The lower link of a robot arm is a pair of 12 mm aluminium plates whose inner faces stand 106 mm apart. Two cross-pieces, 290 mm apart along the link, keep them parallel and square to each other; design that cross-piece.

Each plate has a 10 mm hole, 4.5 mm deep, in its inner face, and a 6.6 mm hole onward to the outside for an M6 x 20 screw. When someone pulls the gripper sideways with 50 N, each end of a cross-piece sees about 7 N m of bending.

The arm should stay light. We build ten of these a year.

Position and squareness are separate jobs here. Short spigots locate the plates, and wide shoulders keep them square.

The part is turned from 6061-T6 bar. The body is 18 mm in diameter and 106 mm long between shoulders. At each end a spigot of 9.95 mm, 4 mm long, enters the plate's hole. It stops 0.5 mm short of the bottom, so the plate always seats on the shoulder.

Both ends are tapped M6, 16 mm deep. The 20 mm screw passes 7.5 mm of plate and the 0.5 mm gap, and reaches 12 mm into the thread, twice its diameter.

With about 5 kN of clamp on a shoulder of nearly 9 mm radius, the joint starts to open at about 15 N m, twice the load. Where the tapped hole runs into the body, 7 N m gives about 12 MPa.

CAD program (FreeCAD, mm):

```python
"""Link spacer."""

import FreeCAD as App
import Part
from FreeCAD import Vector

PITCH = {3: 0.5, 4: 0.7, 5: 0.8, 6: 1, 8: 1.25, 10: 1.5}  # ISO metric coarse
LEAD, EASE = 0.5, 0.3  # lead-in chamfers, and those of small holes and edges
PLAY = 0.05  # running fits, off the shaft
RING_THIN = 2
BAR_T = 12
FOREARM_IN = 39
LINK_IN = FOREARM_IN + BAR_T + RING_THIN
SPACER_D, SPIGOT_D, SPIGOT_L, SPACER_TAP = 18, 10, 4, 16
UP = Vector(0, 0, 1)
SIDES = (-1, 1)


def chamfered_rod(d, length, chamfer):
    """A rod centred on z = 0, chamfered at both ends."""
    rod = Part.makeCylinder(d / 2, length, UP * (-length / 2))
    return rod.makeChamfer(chamfer, [e for e in rod.Edges if isinstance(e.Curve, Part.Circle)])


def shaft(d, body, end_d, end_l):
    """A shaft about z = 0, with the same journal at both ends."""
    journals = chamfered_rod(end_d, body + 2 * end_l, LEAD)
    return chamfered_rod(d, body, EASE).fuse(journals).removeSplitter()


def core_depth(size, depth):
    """How deep the tap drill's full diameter goes under a thread."""
    return depth + 2 * PITCH[size]


def tapped(place, down, size, depth):
    """Blind thread at its major diameter, with the tap drill's hole and point under it."""
    core, deep = (size - PITCH[size]) / 2, core_depth(size, depth)
    thread = Part.makeCylinder(size / 2, depth, place, down)
    drill = Part.makeCylinder(core, deep - depth, place + down * depth, down)
    point = Part.makeCone(core, 0, 0.6 * core, place + down * deep, down)
    return thread.multiFuse([drill, point])


size = 6
depth = SPACER_TAP

part = shaft(SPACER_D, 2 * LINK_IN, SPIGOT_D - PLAY, SPIGOT_L)
for s in SIDES:
    part = part.cut(tapped(UP * (s * (LINK_IN + SPIGOT_L)), UP * -s, size, depth))

result = part.removeSplitter()
Part.show(result)
```
